Body of a two-finger gripper in which one worm drives both fingers. Datum: the centre of its rear face, z forwards.

- Rear: a 75 mm flange with four M4 threads on a 62 circle at 20, 160, 200 and 340 degrees, sealed against drips.
- Motor: 25 mm across, from z = 2 to 46, with a 7 mm pilot and two M3 threads 17 mm apart. Its 4 mm cable leaves sideways.
- Worm: on the motor's axis, with a thrust bearing seated at z = 49. A bridge 27 long, 12 wide and 8 high holds the other bearing at z = 69. Each of its ends has two M3 threads, at y = ±3, z = 72.
- Worm wheels: axes at y = ±13, z = 59, in 6 mm bushes; wheels and links are 26.4 mm wide.
- Outer links: axes at y = ±30, z = 55, in 6 mm bushes; 12 mm wide.
- Camera bars screw to two flat sides, 78 mm apart, with M4 screws at z = 18: at x = ±20 on the +y side, and at x = ±8 on the -y side.
- Worm thrust: 500 N peak.
- 10 a year.

The worm meshes with a wheel on each side, so both 13 mm centre distances must be right at once. That calls for one solid piece: milled from a 6061 block, with the bush seats reamed and the motor's pilot bored in one set-up.

The rear is a palm 78 mm square and 30 mm deep, hollowed to 40 × 54 mm round the motor and its cable, with a rebate for a foam seal. The M4 screws sit in deep counterbores, so short ones suffice.

In front, a 40 mm neck surrounds the motor with 5 mm of wall. A 3 mm web carries the motor on one side and the thrust bearing on the other. Two cheeks, 6.5 mm thick and 27 mm apart, hold the wheels' bushes and the bridge. Ears 6.3 mm thick and 12.4 mm apart hold the outer links. The links thus have 0.4 to 0.6 mm of play sideways.

The part in FreeCAD (millimetres):

```python
"""Gripper body. Its rear face lies at z = 14, so each z here is 14 more than in the brief."""

import math
import FreeCAD as App
import Part
from FreeCAD import Vector

GASKET_SET = 2
COUPLING_T = 14
COUPLING_PCD = 62
POCKET, POCKET_R, PALM_SEAL_W, GROMMET_HOLE = (40, 54), 10, 4, 7
PALM, PALM_Z, PALM_RS = 78, 44, (13, 26)  # corners on the +y side, and on the -y side
OUTER_PIVOT = (30, 69)
INNER_PIVOT = (13, 73)
CHEEK_X, CHEEK_Y, CHEEK_Z, CHEEK_GAP, EAR_X, EAR_Y, EAR_Z, EAR_GAP = 20, 20, 91, 27, 12.5, 36, 75, 12.4
KNUCKLE_BUSH = 6
GEAR_ROOM = 46
GEAR_ROOM_R = 3.5
GRIP_MOTOR_D = 25
GRIP_MOTOR_Z = 60
GRIP_MOTOR_SCREW = 8.5
GRIP_PILOT = 7
GRIP_SHAFT = 4
WORM_L = 12
THRUST_BEARING = (4, 9, 4)
BRIDGE_W = 12
CAMERA_BAR_Z = 32
PALM_SCREW_XS = (-20, 20)
MOUNT_BAR_SCREW_XS = (-8, 8)
TAP_DRILL = {2: 1.6, 3: 2.5, 4: 3.3, 5: 4.2, 6: 5, 8: 6.8}
CLEAR = {2: 2.4, 3: 3.4, 4: 4.5, 5: 5.5, 6: 6.6, 8: 9}
ALONG_X, ALONG_Y, ALONG_Z = Vector(1, 0, 0), Vector(0, 1, 0), Vector(0, 0, 1)


def tapped(point, inward, m, thread, depth):
    """A blind hole with its thread at the major diameter, and a drill point."""
    r = TAP_DRILL[m] / 2
    return [Part.makeCylinder(m / 2, thread, point, inward),
            Part.makeCylinder(r, depth, point, inward),
            Part.makeCone(r, 0, 0.6 * r, point + inward * depth, inward)]


def upright_edges(shape):
    return [e for e in shape.Edges if e.BoundBox.ZLength > 1 and e.BoundBox.XLength < 0.01 and e.BoundBox.YLength < 0.01]


def block(w, l, z0, z1, r=0):
    box = Part.makeBox(w, l, z1 - z0, Vector(-w / 2, -l / 2, z0))
    return box.makeFillet(r, upright_edges(box)) if r else box


def polar(r, angle, z=0):
    return Vector(r * math.cos(math.radians(angle)), r * math.sin(math.radians(angle)), z)


def palm_screws(z):
    return [polar(COUPLING_PCD / 2, a, z) for a in (20, 160, 200, 340)]


def bar_screws(xs, side):
    """For a camera bar on the +y side (1), or on the -y side (-1)."""
    return [(Vector(x, side * PALM / 2, CAMERA_BAR_Z), ALONG_Y * -side) for x in xs]


WORM_ZS = (INNER_PIVOT[1] - WORM_L / 2, INNER_PIVOT[1] + WORM_L / 2)
THRUST_ZS = (WORM_ZS[0] - THRUST_BEARING[2], WORM_ZS[1] + THRUST_BEARING[2])  # the body's seat, and the bridge
GRIP_OUTLET_Z = 21
POCKET_Z, PALM_SCREW_Z, MOTOR_ROOM = PALM_Z - 4, COUPLING_T + 8, GRIP_MOTOR_D + 5


def gripper_seats():
    """The bushes' seats, reamed in line through both cheeks and both ears."""
    return [Part.makeCylinder(KNUCKLE_BUSH / 2, 2 * x + 2, Vector(-x - 1, side * y, z), ALONG_X)
            for (y, z), x in ((INNER_PIVOT, CHEEK_X), (OUTER_PIVOT, EAR_X)) for side in (-1, 1)]


def gripper_holes():
    """For the motor's pilot, shaft and screws, then for the palm's and the bridge's screws, the grommet and the bars."""
    web = THRUST_ZS[0] - GRIP_MOTOR_Z
    motor_face = Vector(0, 0, GRIP_MOTOR_Z)
    holes = [Part.makeCylinder((GRIP_PILOT + 0.05) / 2, 1.5, motor_face),
             Part.makeCylinder((GRIP_SHAFT + 0.6) / 2, web + 1, motor_face)]
    for x in (-GRIP_MOTOR_SCREW, GRIP_MOTOR_SCREW):
        holes.append(Part.makeCylinder(CLEAR[3] / 2, web + 1, Vector(x, 0, THRUST_ZS[0]), -ALONG_Z))
    for point in palm_screws(PALM_Z):
        holes.append(Part.makeCylinder(8 / 2, PALM_Z - PALM_SCREW_Z, point, -ALONG_Z))
        holes.append(Part.makeCylinder(CLEAR[4] / 2, PALM_Z - COUPLING_T + 1, point, -ALONG_Z))
    for side in (1, -1):
        for y in (-BRIDGE_W / 4, BRIDGE_W / 4):
            point = Vector(side * CHEEK_X, y, THRUST_ZS[1] + 3)
            holes.append(Part.makeCylinder(CLEAR[3] / 2, CHEEK_X - CHEEK_GAP / 2 + 1, point, ALONG_X * -side))
    holes.append(Part.makeCylinder(GROMMET_HOLE / 2, (PALM - POCKET[0]) / 2 + 1, Vector(-PALM / 2, 0, GRIP_OUTLET_Z), ALONG_X))
    for point, inward in bar_screws(PALM_SCREW_XS, 1) + bar_screws(MOUNT_BAR_SCREW_XS, -1):
        holes += tapped(point, inward, 4, 8.2, 9.8)
    return holes


def palm_seal_room(z0, z1):
    return block(*(side + 2 * PALM_SEAL_W for side in POCKET), z0, z1, r=POCKET_R + PALM_SEAL_W)


def make_palm():
    palm = block(PALM, PALM, COUPLING_T, PALM_Z)
    for side, r in zip((1, -1), PALM_RS):
        palm = palm.makeFillet(r, [e for e in upright_edges(palm) if side * e.CenterOfMass.y > PALM / 2 - 0.01])
    return palm


def make_neck():
    """The gear case between the cheeks, with the ears of the outer knuckles."""
    neck = block(2 * CHEEK_X, 2 * CHEEK_Y, PALM_Z, EAR_Z).fuse(block(2 * EAR_X, 2 * EAR_Y, PALM_Z, EAR_Z)).removeSplitter()
    corners = [e for e in upright_edges(neck)
               if abs(abs(e.CenterOfMass.x) - EAR_X) < 0.01 and abs(abs(e.CenterOfMass.y) - CHEEK_Y) < 0.01]
    return neck.makeFillet(6.5, corners)


def cheek_outline():
    """Over the top of a cheek, as (y, z)."""
    side = [(CHEEK_Y, EAR_Z + 6), (CHEEK_Y - 10, CHEEK_Z)]
    return [*[(-y, z) for y, z in side], *reversed(side)]


floor = THRUST_ZS[0]
outline = [(-CHEEK_Y, floor), *cheek_outline(), (CHEEK_Y, floor), (-CHEEK_Y, floor)]
cheeks = Part.Face(Part.makePolygon([Vector(-CHEEK_X, y, z) for y, z in outline])).extrude(Vector(2 * CHEEK_X, 0, 0))
body = make_palm().multiFuse([make_neck(), cheeks]).removeSplitter()

rooms = [
    block(CHEEK_GAP, PALM, EAR_Z, CHEEK_Z),
    block(CHEEK_GAP, GEAR_ROOM, floor, EAR_Z, r=GEAR_ROOM_R),
    block(EAR_GAP, PALM, floor, EAR_Z),
    Part.makeCylinder(MOTOR_ROOM / 2, GRIP_MOTOR_Z),
    block(*POCKET, 0, POCKET_Z, r=POCKET_R),
    palm_seal_room(COUPLING_T, COUPLING_T + GASKET_SET),
]
for tool in rooms + gripper_seats() + gripper_holes():
    body = body.cut(tool)

result = body.removeSplitter()
Part.show(result)
```
